- Carries four swinging blades under a robotic mower, at 2,850 rpm. Datum: the plane of the blades' lower faces.
- Blades: 38 × 18 × 0.6 mm, eye 8.5 mm from one end, pivoting on a 60 mm radius. They must be able to fold back out of harm's way.
- Each turns on a shoulder screw whose shoulder ends at z 1.2; its M4 thread goes up into a lock nut 7 mm across flats.
- Hub above: flat seat at z 10.5, 36 mm across, with a 12 mm pilot reaching down 2.5 mm and four M4 holes on a 13 mm radius. The screw heads are 3.1 mm high.
- Each blade pulls outward with about 17 N; stones hit harder.
- A guard's roof is at z 20. Within 37 mm of the axis it steps down to 18.8, and its screw heads there hang to 15.9.
- 20,000 a year, in wet grass.

Stone strikes and a steady pull at four points want a stiff, tough plastic, so the disc is moulded in PA6 with 30% glass, 3 mm thick.

Its radius is 70 mm. A blade folded straight inward leaves its eye end sticking out, with corners at about 69 mm, so the disc covers it completely. On the way there a corner swings out to 72.4 mm, 2.4 mm past the edge; a radius of 73 mm would cover that too.

The rim lies at z 1.2, on the shoulders of the blade screws, which leaves the 0.6 mm blades free to swing. Toward the centre the disc rises to z 7.5. There its top meets the hub, and the heads of the hub screws stay 4.4 mm above the blade plane. The dish also stiffens it, as does an upturned edge.

The lock nuts are pressed into hexagonal pockets, so blades can be changed with one tool from below. Such nuts measure 6.78 to 7 mm. In a plain pocket of 6.82 mm the smallest would sit loose by 0.04 mm and could drop out while the screw is off, and the largest would have to stretch the plastic by 0.18 mm. So the pockets measure 7.06 mm at the bottom, which clears every nut, and each flat has two upright crush ribs, 0.2 mm high there. These leave 6.66 mm, and so squeeze the smallest nut by 0.12 mm and the largest by 0.34 mm. They stand near the corners, where they also keep the nut from rocking, and end 1 mm below the pocket's mouth, which guides the nut in. A 12.1 mm bore centres the disc on the pilot.

The model, in CadQuery:

```python
"""Disc."""

import math
import cadquery as cq

PIVOT_R = 60
DISC_R = 70
HUB_SCREW_R = 13
DISC_RIM = 1.2
DISC_CENTRE = 7.5


def tan(degrees):
    return math.tan(math.radians(degrees))


def polar(r, degrees):
    return r * math.cos(math.radians(degrees)), r * math.sin(math.radians(degrees))


def across_corners(flats):
    return 2 * flats / math.sqrt(3)


def peg(at, d, z0, z1, draft=1.0):
    """A round boss or core pin, d across at z0."""
    return cq.Solid.makeCone(d / 2, d / 2 - (z1 - z0) * tan(draft), z1 - z0, cq.Vector(at[0], at[1], z0))


def turned(profile):
    """The profile (r, z, radius) revolved about an upright axis."""
    points = [corner[:2] for corner in profile]
    sketch = cq.Sketch().polygon(points + points[:1])
    for corner in profile:
        if len(corner) > 2:
            r, z, radius = corner
            sketch = sketch.vertices(cq.selectors.NearestToPointSelector((r, z, 0))).fillet(radius).reset()
    return cq.Workplane("XZ").placeSketch(sketch).revolve(360, (0, 0, 0), (0, 1, 0))


def blade_pivots():
    return [polar(PIVOT_R, 90 * k) for k in range(4)]


def hub_screws():
    """Centres of the four hub screws. The disc has them at angle 0, in line with the blades."""
    return [polar(HUB_SCREW_R, 90 * k) for k in range(4)]


rim, centre = DISC_RIM, DISC_CENTRE
disc = turned([
    (6.05, centre), (24, centre, 10), (48, rim, 10), (DISC_R, rim),
    (DISC_R - 0.2, rim + 6), (DISC_R - 2.4, rim + 6), (DISC_R - 2.6, rim + 3),
    (48.4, rim + 3, 7), (24.4, centre + 3, 13), (6.1, centre + 3),
])

# Hexagonal bosses, 11 across flats with corners of radius 2
bosses = (
    cq.Workplane("XY", origin=(0, 0, rim + 2))
    .pushPoints(blade_pivots())
    .polygon(6, across_corners(11 - 2 * 2))
    .offset2D(2)
    .extrude(4.5, taper=1)
)
disc = disc.union(bosses)

# Nut pockets, 7.06 across flats at the floor and wider at the mouth
pockets = (
    cq.Workplane("XY", origin=(0, 0, rim + 7))
    .pushPoints(blade_pivots())
    .polygon(6, across_corners(7.06 + 2 * 4 * tan(1)))
    .extrude(-4, taper=1)
)
disc = disc.cut(pockets)

for p in blade_pivots():
    disc = disc.cut(cq.Workplane(obj=peg(p, 4.1, rim, rim + 3, -1)))
for p in hub_screws():
    disc = disc.cut(cq.Workplane(obj=peg(p, 4.4, centre, centre + 3, -1)))

# Two crush ribs on each flat of the pockets leave 6.66, and so grip nuts of 6.78 to 7
rib_places = [
    cq.Location((p[0], p[1], 0)) * cq.Location((0, 0, 0), (0, 0, 1), a) * cq.Location((3.33, y, 0))
    for p in blade_pivots()
    for a in range(30, 360, 60)
    for y in (-1.3, 1.3)
]
nut_ribs = (
    cq.Workplane("XY", origin=(0, 0, rim + 2))
    .pushPoints(rib_places)
    .box(3.9 - 3.33, 0.4, 3.5, centered=(False, True, False))
)
disc = disc.union(nut_ribs)

result = disc
```
